A hollow angle sensor at the rear of a motor has to be covered, pressed on its seat and turned to its zero angle, all by one part. Heights count from the sensor's seat. The sensor is 36.8 mm across and 16 mm high, with 0.3 mm chamfers on its outer edges and a notch in its upper rim, 3.2 mm wide, 2.5 mm deep and 2.3 mm in from the side; its wires leave sideways at 12 mm, opposite the notch, through a rubber grommet for a 7 mm hole. A 43 mm boss surrounds it up to 4 mm, rising from a flat at −4 mm. The shaft's end and its nut turn in the middle up to 21 mm high. A loose ring, 51.6 mm in the bore, comes over the part from above and presses it down by its edge with about 1,500 N in all. Up to 45 mm of height is free. It is dry there; 6,000 a year.

Cover, press and turning key come out of one die: an A380 casting that is drilled for its wires and tumbled. The can is 50 mm across with a wall of 2.7 to 3 mm, and a foot of 56 mm, 2 mm thick, goes under the ring.

Inside, six ribs have steps that sit on the sensor's rim, and bear on about 2 × 3.7 mm each. At 1,500 N they carry some 34 MPa. The foot is set to stand 0.3 mm above the flat, so all the ring's force reaches the sensor and none is lost on the housing.

A 3 mm lug reaches 2 mm into the notch. Before the ring is tightened, turning the can turns the sensor with it.

The roof's inside lies 22.5 mm above the seat, 1.5 mm clear of the shaft's end. The hole sits opposite the lug and between two ribs, so the wires have a free way out. Walls and ribs have 1 to 1.8° of draft.

The model, in build123d:

```python
"""Sensor can, drawn from its foot at z = 0, which lies 3.7 mm below the sensor's seat.

The constants in _Z count from the motor's flange, with the sensor's seat at 115.
"""

from math import radians, tan
from build123d import *

SEAM_Z, REAR_L = 64, 52
RECESS_DEPTH = 5
RECESS_Z = SEAM_Z + REAR_L - RECESS_DEPTH
CAN_D = 50
CAN_END_Z = 140
CAN_LEAD_Z = 127
CAN_HOLE_D = 7
CAN_FOOT_D, CAN_FOOT_T, CAN_WALL, CAN_DRAFT, CAN_RIBS, CAN_RIB_T = 56, 2, 2.5, 1.8, 6, 3
CAN_GAP, CAN_PLAY, CAN_LUG = 0.3, 0.1, 2  # the foot stands off, so that the loose ring presses the can on the sensor
RESOLVER_D = 36.8
RESOLVER_L = 16
RESOLVER_Z = 115
RESOLVER_SEAT_L = 4
CAN_Z = RECESS_Z + CAN_GAP
BOSS_END_Z = RESOLVER_Z + RESOLVER_SEAT_L


def slope(height, angle):
    return height * tan(radians(angle))


def half_section(points, radii=None):
    """A half section (r, z) to revolve about z; radii: {corner's number: radius}."""
    with BuildSketch() as section:
        Polygon(*points, align=None)
        for k, radius in (radii or {}).items():
            fillet(section.vertices().sort_by_distance((*points[k], 0))[0], radius)
    return Plane.XZ * section.sketch


def sensor_can_blank():
    """The can as the die forms it, from its foot at z = 0."""
    length = CAN_END_Z - CAN_Z
    top, foot, inner, roof = CAN_D / 2 - 0.3, CAN_FOOT_D / 2, CAN_D / 2 - CAN_WALL, length - CAN_WALL
    rib_from, stop = BOSS_END_Z + 0.5 - CAN_Z, RESOLVER_Z + RESOLVER_L - CAN_Z
    rib, seat = RESOLVER_D / 2 - 2, (RESOLVER_D + CAN_PLAY) / 2
    with BuildPart() as blank:
        revolve(half_section([(0, length), (top, length), (top + slope(length - CAN_FOOT_T, 1), CAN_FOOT_T), (foot - 0.1, CAN_FOOT_T), (foot, 0),
                              (inner, 0), (inner - slope(roof, CAN_DRAFT), roof), (0, roof)], {1: 1, 2: 0.5}), Axis.Z)
        # Ribs whose steps press the sensor on its seat, and a lug in its notch
        with BuildSketch(Plane.XY.offset(rib_from)):
            with PolarLocations((rib + inner + 0.5) / 2, CAN_RIBS, 180 / CAN_RIBS):
                RectangleRounded(inner + 0.5 - rib, CAN_RIB_T, 0.5)
        extrude(amount=roof - rib_from + 0.5, taper=-CAN_DRAFT)
        revolve(half_section([(0, rib_from), (seat + slope(stop - rib_from, CAN_DRAFT), rib_from), (seat, stop), (0, stop)], {2: 0.4}), Axis.Z, mode=Mode.SUBTRACT)
        with BuildSketch(Plane.XY.offset(stop - CAN_LUG)):
            with Locations(((rib + inner + 0.5) / 2, 0)):
                RectangleRounded(inner + 0.5 - rib, CAN_RIB_T, 0.5)
        extrude(amount=roof - stop + CAN_LUG + 0.5, taper=-CAN_DRAFT)
        fillet(blank.faces().filter_by(Plane.XY).sort_by(Axis.Z)[-2].edges(), 0.6)
    return blank.part


with BuildPart() as can:
    add(sensor_can_blank())
    with BuildSketch(Plane((0, 0, CAN_LEAD_Z - CAN_Z), z_dir=(-1, 0, 0))):
        Circle(CAN_HOLE_D / 2)
    extrude(amount=CAN_D, mode=Mode.SUBTRACT)

result = can.part
```
